The part wanted is the short hollow column under a water cannon's lower swivel. Water passes up through it, and the jet's recoil passes down.

Take the top face of the stainless flange below as height 0. The flange has a bore of 90, 8 deep, to centre you. The water's feed comes up inside the flange with a bore of 82.9 and ends 9 below the top face. Bolt heads stand round it, and their inner edges lie on a 142 circle. The flange's face is free inside that. At height 60 the swivel's stainless neck begins, 76.1 outside with a 5 wall, and is butt-welded on. The neck must stand in line with the flange's bore.

Recoil is 1,600 N, acting level at height 194. Water flows at 40 L/s and 8 bar, so avoid steps in the bore. The outside is hosed down and must not hold dirt. Yearly need: 50.

Both ends are round and must be in line, so I turn the part from 304 round bar of 140, drilled through, which welds to flange and neck alike. Stock hollow bar of that size has a bore of about 80 or more, too wide for the top. At 50 a year that avoids a casting pattern.

Below, a register of 89.8, 6 long, drops into the flange. A foot of 134 diameter and 4 thickness rests on its face and leaves 4 mm to the bolt heads. From 112 just above the foot, the outside tapers towards 76.1 at the top, where a weld bevel takes off the edge. The bore narrows steadily from 82 to 66.1, so the water meets no step at the neck. Where the feed ends, a gap of 3 and a ledge of 0.45 remain. The water's velocity head there is only 0.27 bar, at 7.4 m/s, so they cost little.

Recoil bends the top weld with 1,600 × 0.134 = 214 N m. The 76.1 × 5 ring there has a section modulus of 18,600 mm³, so it sees 11.5 MPa if the weld goes right through. The moment grows to 310 N m at the foot, where the wall has grown to about 16. A radius of 14 blends cone and foot, which spreads the stress and leaves no corner for dirt.

On a square end, a TIG weld from outside fuses only about 3 of the 5 wall. That would leave a slit 2 deep at the bore and raise the 11.5 MPa to 17.7. So the top's outer edge has a 45 degree weld bevel, 3.5 deep into the wall, which leaves a land of 1.5 at the bore for the first pass to fuse. As the outside tapers, the bevel reaches 5.2 down it. The neck's end can stay square.

CAD program (CadQuery, mm):

```python
"""Pedestal cone."""

import cadquery as cq

FLANGE_T = 18
LEAD_IN = 0.5
DECK_Z = 378
LOOP_D = 76.1
LOOP_WALL = 5
SPIGOT_NECK = 10
PAN_Z = 466
CONE_D = 112
CONE_FOOT_D, CONE_FOOT_T, CONE_BLEND = 134, 4, 14
WELD_LAND = 1.5  # left at the bore by the top's weld bevel

CONE_H = PAN_Z - SPIGOT_NECK - DECK_Z - FLANGE_T
LAND_D = LOOP_D - 2 * (LOOP_WALL - WELD_LAND)
BEVEL_H = (LOOP_WALL - WELD_LAND) / (1 - (CONE_D - LOOP_D) / 2 / (CONE_H - CONE_FOOT_T))  # at 45 degrees, down to where it meets the taper

result = (
    cq.Workplane("XZ")
    .polyline([
        (82 / 2, -6),
        (89.8 / 2 - LEAD_IN, -6),
        (89.8 / 2, -6 + LEAD_IN),
        (89.8 / 2, 0),
        (CONE_FOOT_D / 2, 0),
        (CONE_FOOT_D / 2, CONE_FOOT_T),
        (CONE_D / 2, CONE_FOOT_T),
        (LAND_D / 2 + BEVEL_H, CONE_H - BEVEL_H),
        (LAND_D / 2, CONE_H),
        (LOOP_D / 2 - LOOP_WALL, CONE_H),
    ])
    .close()
    .revolve(360, (0, 0), (0, 1))
    .edges("%CIRCLE")
    .filter(lambda e: abs(2 * e.radius() - CONE_D) < 0.01)
    .fillet(CONE_BLEND)
)
```
